Both ends of our vacuum bottle have a sharp welded edge in air at high voltage. I want one part, the same for both ends, that screens this edge and at the upper end also keeps a guide bush from turning.

Heights are along the axis from the contact plane:

- End plate: outer face at 110 mm, flat out to 78 mm diameter. Its rim, 82.4 mm inside, ends in the weld at 114 mm.
- A thin seal ring, 86 mm outside, runs from the weld down to the glass at 98 mm. The glass is 110 mm in diameter.
- Bracket face: 125 mm. The bottle stands on its lower stem alone, so no force may pass from bracket to end plate.
- Guide bush: flange 61.5 mm in diameter, 13.5 mm high, with a key 5.8 mm wide reaching to 32.25 mm radius.
- At the other end, a 5 mm exhaust tube at 27.5 mm radius, its tip pinched to 7.9 mm in the radial direction.

It may run 60 K above room temperature. 3,000 a year.

The part is a collar that stands on the end plate and reaches back over the weld without touching it. It carries almost no load, so I turn it from heavy 6061-T6 tube, which machines quickly. The keyway is broached.

A spigot, 62 to 77 mm in diameter, is cemented to the flat of the end plate with conductive cement, which puts the collar at the plate's potential. Outside it, a groove leaves 0.5 mm over the weld. The skirt, 88 mm inside and 92 outside, hides the seal ring down to 1 mm above the glass. Its rim faces the bottle's other end, where sharp corners would only put a new sharp edge in place of the weld. Both corners therefore have a 1 mm radius, which makes the 2 mm rim fully round.

The skirt stands 1 mm off the ring. At 60 K the aluminium outgrows it by only 44 x 60 x 18 x 10⁻⁶ = 0.05 mm, so it never loads the glass joint.

The top ends at 123.5 mm, 1.5 mm short of the bracket. The 62 mm bore fits the bush's flange and clears the exhaust tube by 1 mm. A keyway 6 mm wide, to 32.5 mm radius, holds the bush's key. At the other end it gives the tube's pinched tip 1 mm of room.

The part in CadQuery (millimetres):

```python
"""Interrupter seat. Its spigot is cemented to the end plate. The skirt only screens the seal ring and does not touch it, so that the aluminium grows freely."""

import cadquery as cq

STAY_LENGTH = 250
SEAT_Z = STAY_LENGTH / 2
GLASS_END = 98
SEAL_R = 43
SEAL_H = 16
END_PLATE_Z = 110
WELD_Z = GLASS_END + SEAL_H
SEAT_R, SEAT_SHOULDER, SEAT_NECK_R, SEAT_BORE = 46, 117, 37, 62
SEAT_SKIRT_R, SEAT_SPIGOT_R = SEAL_R + 1, 38.5
SEAT_RIM_ROUND = (SEAT_R - SEAT_SKIRT_R) / 2  # a full round, so that no sharp edge faces the bottle's other end
SEAT_RIM, SEAT_FLOOR, SEAT_END = GLASS_END + 1, WELD_Z + 0.5, SEAT_Z - 1.5  # clear of glass, weld and bracket: the bottle stands on its stem's foot alone
GUIDE_KEY = (6, 32.5)  # width and radius of the keyway in the seat

seat = (
    cq.Workplane("XZ")
    .moveTo(SEAT_SKIRT_R, SEAT_RIM + SEAT_RIM_ROUND)
    .threePointArc((SEAT_SKIRT_R + SEAT_RIM_ROUND, SEAT_RIM), (SEAT_R, SEAT_RIM + SEAT_RIM_ROUND))
    .lineTo(SEAT_R, SEAT_SHOULDER - 2)
    .tangentArcPoint((SEAT_R - 2, SEAT_SHOULDER), relative=False)
    .lineTo(SEAT_NECK_R, SEAT_SHOULDER)
    .lineTo(SEAT_NECK_R, SEAT_END)
    .lineTo(SEAT_BORE / 2, SEAT_END)
    .lineTo(SEAT_BORE / 2, END_PLATE_Z)
    .lineTo(SEAT_SPIGOT_R, END_PLATE_Z)
    .lineTo(SEAT_SPIGOT_R, SEAT_FLOOR)
    .lineTo(SEAT_SKIRT_R, SEAT_FLOOR)
    .close()
    .revolve(360, (0, 0, 0), (0, 1, 0))
)
keyway = cq.Workplane("XY").box(GUIDE_KEY[1], GUIDE_KEY[0], SEAT_Z, centered=(False, True, False))

result = seat.cut(keyway)
```
